We need the housing that carries a crawler's 25 mm sprocket shaft through the hull wall. Positions are along the shaft from the wall's outer face, outward positive.

- Wall: 8 mm aluminium with a 62.3 mm hole and four M8 threads on an 82 mm circle, at 45° to the vertical. A 0.5 mm gasket lies on it.
- Inner bearing, 52 outside: -58 to -43.
- Outer bearing, 52 outside: -4.6 to 16.
- Lip seal, 52 outside, 7 wide: 20 to 27.
- The shaft has a 30 mm collar between the bearings, and a 32 mm ring inboard of the inner one.

A kerb drop puts 7 kN on the sprocket, radially, at 68. Inside the hull, stay within 70 mm diameter and short of -64; outside, end before 30. Mud and water outside. 50 a year.

The two bearings must share one axis, whatever welding did to the wall. So one turned piece holds both, and their seats, the seal's seat and the circlip groove are cut in one chucking. All three have a 52 mm outside, which allows one straight bore.

A 3 mm lip, 44 mm inside, stops the inner bearing and lets the 32 mm ring pass. A circlip groove at 16.1 mm holds the outer one, with 0.1 mm play. Total length is 88 mm.

The 62 mm pilot centres the housing in the wall and catches it should the clamped flange slip. The overturning moment, 7 kN x 68 mm = 476 N m, goes into a flange 100 mm across and 8 thick. The kerb pushes the sprocket up, so the flange tilts about its upper edge and asks about 2.8 kN of each lower M8 screw. Beyond the flange the body is 64 mm, which leaves 4.5 mm of wall at the groove.

6061-T6 bar turns cleanly and is painted outside.

The part in build123d (millimetres):

```python
"""Bearing housing. Z points outward from its inner end, which lies at -61 from the wall's outer face."""

from math import cos, radians, sin, tan
from build123d import *

CLEARANCE = {3: 3.4, 4: 4.5, 5: 5.5, 6: 6.6, 8: 9, 10: 11}
CENTRE_D = 4
HULL_X = 230
DRIVE_BEARING = (25, 52, 15, 33.6)  # 6205-2RS: bore, outside, width, inner ring
HOUSING_X, HOUSING_L, HOUSING_D, HOUSING_PILOT, HOUSING_LIP, HOUSING_LIP_D = 169, 88, 64, 62, 3, 44
HOUSING_FLANGE_D, HOUSING_FLANGE_T, HOUSING_BOLT_CIRCLE, PAPER_T = 100, 8, 82, 0.5
DRIVE_CLIP = (55, 2, 2.15)  # DIN 472 52: groove diameter, ring, groove width
SLEEVE_X = 246
CLIP_PLAY = 0.1


def stepped(*steps, start=0):
    """The corners (radius, z) of diameters that follow each other, each given as (diameter, length)."""
    corners = []
    for diameter, length in steps:
        corners += [(diameter / 2, start), (diameter / 2, start + length)]
        start += length
    return corners


def half_section(outside, inside=None, centred=False):
    """Half the section of a turned piece, between its outside and its bore, or its axis and a centre hole in its far end."""
    start, end = outside[0][1], outside[-1][1]
    inside = inside or [(0, start), *([(0, end - CENTRE_D / 2 / tan(radians(30))), (CENTRE_D / 2, end)] if centred else [(0, end)])]
    with BuildSketch(Plane.XZ) as section:
        Polygon(*outside, *inside[::-1], align=None)
    return section.sketch


def rims(builder, *circles):
    """The circular edges about Z that are given as (diameter, z)."""
    return [e for e in builder.edges().filter_by(GeomType.CIRCLE) for d, z in circles
            if abs(e.radius - d / 2) < 1e-3 and (e.arc_center - Vector(0, 0, z)).length < 1e-3]


def circle_of(diameter, count, start=0):
    return [(diameter / 2 * cos(radians(start + 360 * k / count)), diameter / 2 * sin(radians(start + 360 * k / count))) for k in range(count)]


HOUSING_BOLTS = circle_of(HOUSING_BOLT_CIRCLE, 4, 45)
HOUSING_SEAT = HULL_X + PAPER_T - HOUSING_X
HOUSING_GROOVE = SLEEVE_X + CLIP_PLAY - HOUSING_X

bore = DRIVE_BEARING[1]
with BuildPart() as housing:
    outside = stepped((HOUSING_PILOT, HOUSING_SEAT), (HOUSING_FLANGE_D, HOUSING_FLANGE_T), (HOUSING_D, HOUSING_L - HOUSING_SEAT - HOUSING_FLANGE_T))
    inside = stepped((HOUSING_LIP_D, HOUSING_LIP), (bore, HOUSING_GROOVE - HOUSING_LIP), (DRIVE_CLIP[0], DRIVE_CLIP[2]), (bore, HOUSING_L - HOUSING_GROOVE - DRIVE_CLIP[2]))
    revolve(half_section(outside, inside), Axis.Z)
    chamfer(rims(housing, (HOUSING_PILOT, 0), (HOUSING_D, HOUSING_L), (bore, HOUSING_L), (HOUSING_FLANGE_D, HOUSING_SEAT + HOUSING_FLANGE_T)), 1)
    with Locations(*HOUSING_BOLTS):
        Hole(CLEARANCE[8] / 2)

result = housing.part
```
